Under each rear arm of a cargo drone hangs a 22 g altimeter that must look straight down. Its carrier sits below a level tube of 60.3 mm diameter, at an 8 mm hole in the tube's underside through which a 3 mm lead enters. With the tube's axis above that hole as datum, the altimeter's flange bears 48 mm down. The flange is 48 x 22 mm, long side along the tube, with two 2.2 mm tapping screws 20.2 mm either side of the hole. Above it the sensor's body rises 14 mm and is 32 x 18 mm. The tube may not get any further holes. Landings reach 5 g, and rain runs along the tube. Make 48 a year.

With no more holes allowed in the tube and only about 1 N to carry at 5 g, I bond the mount on. It is printed in PA12, which gives the hollow saddle and the deep pocket in one piece without tools.

The block has the flange's outline, 48 x 22 mm. Its top is hollowed to a radius 0.1 mm larger than the tube's, for the glue. A 7.6 mm spigot stands 2.5 mm above the tube's lowest line and enters the 8 mm hole: it places the mount along and round the tube while the glue sets. Its 5 mm bore keeps the lead off the hole's edge.

The pocket is 32.6 x 18.6 mm and 15 mm deep, so the sensor hangs by its flange and not by its body. That leaves side walls of 1.7 mm and 2.7 mm under the tube. The screws bite in 1.7 mm pilot holes, 9 mm deep, in the solid ends.

The part in CadQuery (millimetres):

```python
"""Altimeter mount. Bonded under a rear arm; its spigot finds the tube's hole and guards the lead."""

import cadquery as cq

ARM_D = 60.325
ALTIMETER_LOW = -48
ALTIMETER_MOUNT = (48, 22)
ALTIMETER = (32, 18, 14)
ALTIMETER_SCREW = 20.2
ALTIMETER_WAY_D = 8
BOND = 0.1
ON = (True, True, False)
SIDES = (1, -1)

ALTIMETER_SCREWS = [(s * ALTIMETER_SCREW, 0) for s in SIDES]

low = cq.Workplane("XY", origin=(0, 0, ALTIMETER_LOW))

arm = cq.Workplane("YZ").circle(ARM_D / 2 + BOND).extrude(50, both=True)
spigot = (
    cq.Workplane("XY", origin=(0, 0, -ARM_D / 2))
    .circle(ALTIMETER_WAY_D / 2 - 0.2)
    .extrude(2.5, both=True)
)
pocket = low.box(ALTIMETER[0] + 0.6, ALTIMETER[1] + 0.6, ALTIMETER[2] + 1, centered=ON)
way = low.circle((ALTIMETER_WAY_D - 3) / 2).extrude(-ALTIMETER_LOW)
screws = low.pushPoints(ALTIMETER_SCREWS).circle(1.7 / 2).extrude(9)

result = (
    low.box(*ALTIMETER_MOUNT, -ALTIMETER_LOW, centered=ON)
    .edges("|Z")
    .fillet(4)
    .cut(arm)
    .union(spigot)
    .cut(pocket)
    .cut(way)
    .cut(screws)
)
```
